We need a cover for the side opening of a welding robot's base. The measurement board and its backup battery must come out with it as one unit.

From one datum on the cover's plane, the opening has corners at (-55, -48), (88, -48), (88, -12), (44, 48) and (-55, 48) mm. Five M5 threads in the casting stand at (-61, -54), (94, -54), (94, -10), (47, 54) and (-61, 54). A 3 mm foam gasket, squeezed to 2, lies between.

The board is 110 x 70 mm, with holes at 100 x 60, and stands on 15 mm standoffs with M3 studs. The battery covers 74 x 18 mm and has two M3 lugs 64 apart. An earth lead with an M5 lug also ends on the inside. Welding dust must stay out. 1,000 a year.

Board and battery must pass the opening while fixed to the cover, so the opening sets the layout. I centre the board at (3, -10) and the battery above it at (-10, 37). That leaves 3 mm between them, and both stay inside the sloping edge.

The cover is flat 3 mm S235, laser cut. At that thickness an M3 thread has six turns, so standoffs and battery screw straight into the sheet without welded studs. The edge runs 12 mm outside the opening all round, which gives the foam an even land. The corners have a radius of 6, centred on the five 5.5 mm screw holes.

The earth thread is M5 at (73, -38), its centre 15 mm from the board's edge. The sheet is powder coated against dust and rust, but the threads, the standoffs' seats and the earth spot are masked, because both the board's screen and the earth lead need bare metal.

CAD program (build123d, mm):

```python
"""Service hatch."""

import math
from build123d import *

CLEAR = {3: 3.4, 4: 4.5, 5: 5.5, 6: 6.6, 8: 9, 10: 11, 16: 18}
Z = Vector(0, 0, 1)


def corners(x, y, x0=0, y0=0):
    return [(x0 + a * x, y0 + b * y) for a in (1, -1) for b in (1, -1)]


def rounded(*points):
    """The corner circles of an anticlockwise polygon of (x, y, radius); a hollow corner's radius is negative."""
    circles = []
    for before, (x, y, r), after in zip(points[-1:] + points[:-1], points, points[1:] + points[:1]):
        a, b = (Vector(p[0] - x, p[1] - y).normalized() for p in (before, after))
        centre = Vector(x, y) + (a + b) * (r / abs(a.cross(b).Z))
        circles.append((centre.X, centre.Y, math.copysign(r, b.cross(a).Z)))
    return circles


HATCH_SHEET = 3
HATCH_OUTLINE = rounded((-67, -60, 6), (100, -60, 6), (100, -8, 6), (50, 60, 6), (-67, 60, 6))
HATCH_SCREWS = [corner[:2] for corner in HATCH_OUTLINE]
HATCH_EARTH = (73, -38)
MEASURING_AT = (3, -10)
MEASURING_HOLES = corners(50, 30)
BATTERY_AT = (-10, 37)
BATTERY_LUGS = [(-32, 0), (32, 0)]
BATTERY_SCREWS = [(x + BATTERY_AT[0], y + BATTERY_AT[1]) for x, y in BATTERY_LUGS]
HATCH_THREADS = [(3, [(x + MEASURING_AT[0], y + MEASURING_AT[1]) for x, y in MEASURING_HOLES]), (3, BATTERY_SCREWS), (5, [HATCH_EARTH])]


def tangents(circles, inset=0):
    """For each corner circle: centre, radius, and the points where the outline meets and leaves it."""
    discs = [(Vector(x, y), r - inset) for x, y, r in circles]
    normals = []
    for (a, ra), (b, rb) in zip(discs, discs[1:] + discs[:1]):
        normals.append((b - a).normalized().rotate(Axis.Z, -math.degrees(math.acos((ra - rb) / (b - a).length))))
    return [(c, r, c + normals[k - 1] * r, c + normals[k] * r) for k, (c, r) in enumerate(discs)]


def outline(circles, inset=0):
    """Arcs and straights, like a belt round the circles."""
    if len(circles) == 1:
        return Wire.make_circle(circles[0][2] - inset, Plane(circles[0][:2]))
    arcs, edges = tangents(circles, inset), []
    for (centre, r, meets, leaves), following in zip(arcs, arcs[1:] + arcs[:1]):
        edges += [Edge.make_tangent_arc(meets, Z.cross(meets - centre) / r, leaves), Edge.make_line(leaves, following[2])]
    return Wire(edges)


def blank(circles, *holes):
    """A flat outline with round holes, given as (diameter, spots)."""
    return Face(outline(circles), [outline([(x, y, d / 2)]) for d, spots in holes for x, y in spots])


def hatch_blank(tapped=True):
    return blank(HATCH_OUTLINE, (CLEAR[5], HATCH_SCREWS), *HATCH_THREADS * tapped)


face = hatch_blank()
thickness = HATCH_SHEET

with BuildPart() as plate:
    extrude(face, thickness, dir=Z)

result = plate.part
```
